A drone's camera gimbal, about 30 g, hangs from this plate, which rests on four soft dampers. The plate's underside is z 0, with x to the left and y rearward from the middle of the dampers. They stand at x ±17, y ±7.5, are 9 mm across, and have 5.4 mm necks that grip a 1.2 mm thickness. The yaw motor's flange bears at z 5.6 with its axis at x 5, y 0 and its shaft pointing down. Its 13 mm bell turns to 3.9 mm below the flange, and its two screws are 8.4 mm behind the axis, 3.8 mm to either side. A 38 × 24 mm circuit board lies at z 8.8 on screws at x ±15.5, y 0. Below the plate, a 1.6 mm thick rib on the turning arm's 6.6 mm hub points forward and reaches 6.3 mm from the axis; its top is at z -0.7. It must be stopped at 35° each way, before the cables pull tight. In front, a 15 mm wide tongue of the drone's nose, level with the plate and centred on x 0, ends at y -12.7. Yearly quantity: 50,000.

One PC-ABS moulding carries the motor, the board and the stops, so their positions depend on one mould and nothing needs aligning. The plate is 1.2 mm thick, as the damper necks require, and about 43 × 24 mm, which just covers the four dampers. A notch 2.8 mm deep in its front edge leaves 3.5 mm to the nose's tongue, so the plate can sway on the dampers.

The motor sits in a cup with a 13.9 mm bore, 0.45 mm clear of the turning bell. A 1.3 mm floor remains below it, with a 4.8 mm hole for the shaft. Two 4 mm bosses take the motor's screws. The circuit board stands over the motor on two posts that end at z 8.8, which keeps the unit compact.

Two lugs reach 2.5 mm below the plate and overlap the arm's rib by 1.8 mm in height; they stop it at 35°. Seats and posts all rise from the upper side, so the mould needs only two halves. Straight lugs would drag in the mould, so their sides have 0.6° of draft, narrowing toward the tips. That takes less than 0.03 mm off each side and hardly moves the stops.

CAD program (CadQuery, mm):

```python
"""Gimbal plate."""

import math
import cadquery as cq

WALL, DRAFT, LEAST_DRAFT = 1.2, 1.0, 0.6
PILOT = 1.4
PILOT_DRAFT = 0.8
PILOT_DEEP = 4.7
BOSS = 4.0
DECK_Z = 57.2
GIMBAL = (0, -87, 32.5)
ROLL_X = 5  # the yaw axis lies so far left of the dampers' middle, through the gimbal's centre of mass
PAN_D = 13
PAN_DEEP = 4.3
PAN_SHAFT = 3.5
PAN_END = 9.9
PAN_EARS = [(8.4, 3.8), (8.4, -3.8)]
YAW_FACE = 35.3
HUB = 6.6
YAW_RIB, YAW_STOP = (6.3, 1.6), 35  # the hub's rib meets the plate's lugs before the cables are taut
DAMPERS = [(s * 17, t * 7.5) for s in (1, -1) for t in (1, -1)]  # about the plate's middle
DAMPER_NECK = 5.4
DAMPER_D = 9
DAMPER_H = 5
GIMBAL_BOARD_SCREWS = [(15.5, 0), (-15.5, 0)]
GIMBAL_BOARD_Z = 71
PLATE_Z = DECK_Z + DAMPER_H


def tan(degrees):
    return math.tan(math.radians(degrees))


def rod(d, z0, z1, points, draft):
    """Cones from z0 to z1 at the points, of diameter d at z0, that narrow toward z1."""
    high = abs(z1 - z0)
    cone = cq.Solid.makeCone(
        d / 2, d / 2 - high * tan(draft), high, cq.Vector(0, 0, z0), cq.Vector(0, 0, math.copysign(1, z1 - z0))
    )
    return cq.Workplane("XY").pushPoints(points).eachpoint(lambda loc: cone.moved(loc), True)


def post(d, root, tip, points):
    """Bosses of diameter d at their tips, drafted from their roots."""
    return rod(d, tip, root, points, -DRAFT)


def pilot(mouth, floor, points):
    """Cored holes for thread-forming screws."""
    return rod(PILOT, mouth, floor, points, PILOT_DRAFT)


PAN_HUB = PAN_END - 3.8  # how far from the flange the driven hub begins


def make_gimbal_plate():
    """Rests on the dampers at z = 0 and carries the yaw motor and the gimbal board."""
    face, high = GIMBAL[2] + YAW_FACE - PLATE_Z, GIMBAL_BOARD_Z - PLATE_Z
    x, y = (v + DAMPER_D / 2 for v in DAMPERS[0])
    axis = [(ROLL_X, 0)]
    ears = [(ROLL_X - v, u) for u, v in PAN_EARS]

    plate = (
        cq.Workplane("XY")
        .polyline([(9, -9.2), (12, -y), (x, -y), (x, y), (-x, y), (-x, -y), (-12, -y), (-9, -9.2)])
        .close()
        .extrude(WALL)
    )
    plate = plate.edges("|Z").edges(">X or <X").fillet(4)
    plate = plate.edges("|Z").edges(cq.selectors.BoxSelector((-12.2, -y - 0.1, 0), (12.2, -y + 0.1, WALL))).fillet(2)
    plate = plate.edges("|Z").edges(cq.selectors.BoxSelector((-9.1, -9.3, 0), (9.1, -9.1, WALL))).fillet(1)

    # lugs that stop the hub's rib
    near, far = -HUB / 2 - 0.5, -YAW_RIB[0] - 0.5
    wide, long, deep = 2, near - far, 2.5
    inset = deep * tan(LEAST_DRAFT)
    lug = (
        cq.Workplane("XY", origin=(YAW_RIB[1] / 2 + wide / 2, (near + far) / 2, 0))
        .rect(wide, long)
        .workplane(offset=-deep)
        .rect(wide - 2 * inset, long - 2 * inset)
        .loft(ruled=True)
        .rotate((0, 0, 0), (0, 0, 1), YAW_STOP)
    )
    plate = plate.union(lug.translate((ROLL_X, 0, 0))).union(lug.mirror("YZ").translate((ROLL_X, 0, 0)))

    # a ring round the motor's bell, and bosses for its ears and for the board
    root = face - PAN_DEEP - 0.3
    plate = (
        plate.union(rod(PAN_D + 3, face, root, axis, -LEAST_DRAFT))
        .union(post(BOSS, root, face, ears))
        .union(post(BOSS - 0.4, WALL - 0.3, high, GIMBAL_BOARD_SCREWS))
    )

    # room for the motor and its shaft, screw holes and damper holes
    shaft = cq.Workplane("XY", origin=(ROLL_X, 0, face)).circle((PAN_SHAFT + 1.3) / 2).extrude(-PAN_HUB)
    necks = cq.Workplane("XY").pushPoints(DAMPERS).circle(DAMPER_NECK / 2).extrude(WALL)
    return (
        plate.cut(rod(PAN_D + 0.9, face, face - PAN_DEEP, axis, LEAST_DRAFT))
        .cut(shaft)
        .cut(pilot(face, face - PAN_DEEP, ears))
        .cut(pilot(high, high - PILOT_DEEP, GIMBAL_BOARD_SCREWS))
        .cut(necks)
    )


result = make_gimbal_plate()
```
